- Covers the bracket that hangs a powered arm on its shoulder shaft. It moves with the bracket; 10 a year, the same piece for both arms.
- Datum: the shaft's axis, and the bracket's front face.
- Four M4 threads in that face, at 30 mm radius: above, below, left and right.
- A 42 mm washer on the axis stands 6 mm proud of the face.
- The bracket's plate has a radius of 38 mm. Its foot lies 64 to 86 mm below the axis, is 64 mm wide, and runs back to 109 mm behind the face.
- The fixed shoulder cover begins 25 mm behind the face. The bracket swings 60° against it. Over the foot, its underside lies 55 mm below the axis. The upper arm turns 2 mm under the foot.
- An M8 socket screw in the foot, 75 mm below the axis and 97 mm behind the face, must be reached with its key from the robot's left.

The cover has to slip on from the front, over plate and foot together. So it is a shallow, flat-fronted dome with two skirts that pass back along the foot.

The dome's front is 10 mm ahead of the bracket. With a 3 mm wall that leaves 1 mm over the washer. Its rim has a radius of 52 mm, squared off below, and ends 23 mm behind the face, 2 mm short of the shoulder cover, so it can swing freely.

Four 13 mm posts stand on the bracket at the threads, with the screw heads sunk in them. The skirts are 4 mm thick and stand 1 mm off the foot on each side. They reach from 60 to 86 mm below the axis, so they pass 5 mm under the shoulder cover and 2 mm over the upper arm. The left one has an 8 mm hole for the 6 mm key. Apart from that hole the piece is symmetric, and it fits either arm.

Each lower corner of the dome is solid: from the skirt's inner face to the side wall, from the front wall to the rim, and up to 59 mm below the axis, 1 mm over the skirt's top edge. With hollow corners, each skirt would hang on a strip of the dome's lower wall, 3 mm thick and 10 mm long; a push of 10 N up or down at the skirt's rear end would twist that strip at some 40 MPa, and PA12 bears less than 30 in shear. The solid joint is 13 mm thick and 30 mm long, and the same push twists it at about 1 MPa.

PA12 powder printing makes dome, posts and skirts in one, without a tool; it is then filled and painted. A shallow ring is grooved into the front.

The model, in CadQuery:

```python
"""Teardrop cover. Covers the arm bracket.

The origin lies on the shaft's axis, 73 mm behind the bracket's front face; -y is the front, +x the robot's left, and +z up.
"""

import math
import cadquery as cq

VANE_LONG = 44
SPIGOT = 5
FLANGE = 15
HOUSING_LONG = VANE_LONG + 2 * SPIGOT
ACTUATOR = HOUSING_LONG + 2 * FLANGE
NECK = 8
MOUNT = 16  # thickness of the plates that carry an actuator, and of those that it drives
SWING_FROM = 35  # rear face of the actuator that swings the bracket, behind the origin
HUB_AT = ACTUATOR + NECK
END_WASHER_D = 42
END_WASHER = 6
FOOT_TOP, FOOT_LOW = -64, -86  # the arm bracket's foot, under the swing axis
PINCH_AT = (24, (FOOT_TOP + FOOT_LOW) / 2)
WALL = 3
TEARDROP_SCREWS = [(30, 0), (0, 30), (-30, 0), (0, -30)]
CLEARANCE = {3: 3.4, 4: 4.5, 5: 5.5, 6: 6.6, 8: 9}


def across(y):
    """A workplane across the shaft at y; it extrudes to the front."""
    return cq.Workplane("XZ", origin=(0, y, 0))


def teardrop(front, back, w, r):
    """The teardrop, drawn in by w, with the edges of its front rounded."""
    radius, x, z = 52 - w, 54 - w, w - 72
    angle = math.atan2(z, x) + math.acos(radius / math.hypot(x, z))  # where the straight side meets the arc
    u, v = radius * math.cos(angle), radius * math.sin(angle)
    return (
        across(back)
        .moveTo(u, v)
        .threePointArc((0, radius), (-u, v))
        .lineTo(-x, z)
        .lineTo(x, z)
        .close()
        .extrude(back - front)
        .edges("|Y")
        .edges("<Z")
        .fillet(6 - w)
        .faces("<Y")
        .edges()
        .fillet(r)
    )


seat = SWING_FROM - HUB_AT - MOUNT
face = seat - END_WASHER - 4

# skirts beside the foot
skirts = (
    across(44)
    .center(0, (FOOT_LOW + FOOT_TOP + 4) / 2)
    .rect(74, FOOT_TOP + 4 - FOOT_LOW)
    .extrude(104)
    .edges("|Y")
    .fillet(3)
)

# these stay solid, since the skirts hang on them
corners = (
    across(0)
    .pushPoints([(k * 43.5, (FOOT_TOP + 5 - 72) / 2) for k in (-1, 1)])
    .rect(21, FOOT_TOP + 5 + 72)
    .extrude(-face)
)

# the cover's screw posts, from their seat on the link outward
posts = across(seat).pushPoints(TEARDROP_SCREWS).circle(13 / 2).extrude(seat - face)

hollow = teardrop(face + WALL, -49, WALL, 2).cut(corners).cut(posts)
foot = (
    across(45)
    .center(0, (FOOT_LOW - 1 + FOOT_TOP + 5) / 2)
    .rect(66, FOOT_TOP + 5 - (FOOT_LOW - 1))
    .extrude(45 - (seat - 1))
)
washer = across(seat + 1).circle((END_WASHER_D + 1) / 2).extrude(seat + 1 - (face + WALL))
groove = across(face + 1).circle(45 / 2).circle(41 / 2).extrude(2)

# holes for M4 button screws, sunk to leave WALL over the seat
screws = across(seat + 1).pushPoints(TEARDROP_SCREWS).circle(CLEARANCE[4] / 2).extrude(seat + 1 - (face - 1))
wells = across(seat - WALL).pushPoints(TEARDROP_SCREWS).circle(8.5 / 2).extrude(seat - WALL - (face - 1))

# for the key that sets the arm's twist
pinch = cq.Workplane("YZ", origin=(30, 0, 0)).center(*PINCH_AT).circle(8 / 2).extrude(10)

cover = (
    teardrop(face, -50, 0, 5)
    .union(skirts)
    .cut(hollow)
    .cut(foot)
    .cut(washer)
    .cut(groove)
    .cut(screws)
    .cut(wells)
    .cut(pinch)
)

result = cover
```
